- What it does: gives the user's second hand a blue hold on each side of a toy arm's barrel. One shape must serve both sides.
- Datum: x from the handle's rear face, y from the arm's centre line, z from the plane where the two arm shells meet.
- Bay in the arm: x = 131.5 to 207. Its inner wall is a flat-sided box out to y = 13.3 and up to z = ±20.
- The barrel beyond each end of the bay is an oval, 29.7 in half width and 18.5 in half height. The grip should stand a little proud of it.
- Pockets in the shells' joint at both ends of the bay: 4.5 deep, 2.8 high, from y = 13.4 to 21.7. They close when the shells do.
- Load: a steadying hand; no test load is set.
- Indoors. 200,000 a year, from a mould without side cores.

The pockets close with the arm, so the grip needs no screw: a tab at each end, 2.4 mm thick and 8 mm wide, is trapped between the shells.

It is a hollow ABS moulding, open toward the arm, and leaves the mould in that one direction. Upper and lower halves are mirror images, so turning the piece half round makes the other side's grip.

The oval is 32.3 by 20.5 mm in half sizes, which puts it 2 to 2.6 mm proud of the barrel. Chamfers at both ends ease that step for the hand. The wall is 1 mm, enough for a curved shell under a light hold. Eight shallow lengthwise flutes give the fingers some purchase; at 0.25 mm deep they still leave 0.75 mm of wall. Without its tabs the grip is 75.1 mm long, with 0.2 mm of play at each end of the bay.

CAD program (CadQuery, mm):

```python
"""Side grip."""

import math
import cadquery as cq

PLAY = 0.2
REACH = 26  # the box that cuts the grip out of the full oval runs this far up, down and outward, past the skin
NECK = [(92.5, 17.5, 12.6), (102.3, 19.3, 13.1), (103.3, 19.9, 13.7), (118, 21.8, 14.5), (121, 28, 17.4), (123, 29.7, 18.5), (131.5, 29.7, 18.5)]
FOREARM = [(207, 29.7, 18.5), (217, 29.7, 18.5), (223.5, 23, 14), (338, 19.5, 11.7)]
BAY_REAR = NECK[-1][0]
BAY_FRONT = FOREARM[0][0]
PLATE_HALF = 13.3
GRIP_HALF, GRIP_HEIGHT, GRIP_WALL = 32.3, 20.5, 1
GRIP_CHAMFERS = (2.6, 1.4)  # rear, front
GRIP_FLUTES, FLUTE_R, FLUTE_DEPTH = (17.7, 20.6, 26.3, 30.3), 4, 0.25  # y of each lengthwise flute
TAB_LENGTH, TAB_WIDTH, TAB_THICK = 4.5, 8, 2.4  # trapped between the arm shells


def grip_body(wall=0.0):
    """The side grip as one solid; with wall, the room inside it."""
    rear, front, edge = BAY_REAR + PLAY, BAY_FRONT - PLAY, PLATE_HALF + PLAY
    stations = [(rear - 1, GRIP_CHAMFERS[0] + 1), (rear + GRIP_CHAMFERS[0], 0), (front - GRIP_CHAMFERS[1], 0), (front + 1, GRIP_CHAMFERS[1] + 1)]
    ovals = [
        cq.Wire.makeEllipse(
            GRIP_HALF - less - wall,
            GRIP_HEIGHT - less * GRIP_HEIGHT / GRIP_HALF - wall,
            cq.Vector(x, 0, 0),
            cq.Vector(1, 0, 0),
            cq.Vector(0, -1, 0),
        )
        for x, less in stations
    ]
    box = (
        cq.Workplane("ZX", origin=((rear + front) / 2, edge - bool(wall), 0))
        .rect(2 * REACH, front - rear - 2 * wall)
        .extrude(REACH, taper=1)
    )
    return cq.Workplane(obj=cq.Solid.makeLoft(ovals, True)).intersect(box)


edge = PLATE_HALF + PLAY
grip = grip_body()
for y in GRIP_FLUTES:
    z = GRIP_HEIGHT * math.sqrt(1 - (y / GRIP_HALF) ** 2)
    centre = cq.Vector(y, z, 0) + cq.Vector(y / GRIP_HALF ** 2, z / GRIP_HEIGHT ** 2, 0).normalized() * (FLUTE_R - FLUTE_DEPTH)
    flutes = (
        cq.Workplane("YZ", origin=(BAY_REAR, 0, 0))
        .pushPoints([(centre.x, centre.y), (centre.x, -centre.y)])
        .circle(FLUTE_R)
        .extrude(BAY_FRONT - BAY_REAR)
    )
    grip = grip.cut(flutes)
for x, outward in ((BAY_REAR, -1), (BAY_FRONT, 1)):
    tab = (
        cq.Workplane("ZX", origin=(x + outward * (TAB_LENGTH - 1.4) / 2, edge, 0))
        .rect(TAB_THICK, TAB_LENGTH + 0.6)
        .extrude(TAB_WIDTH, taper=1)
    )
    grip = grip.union(tab)
grip = grip.cut(grip_body(GRIP_WALL))

result = grip
```
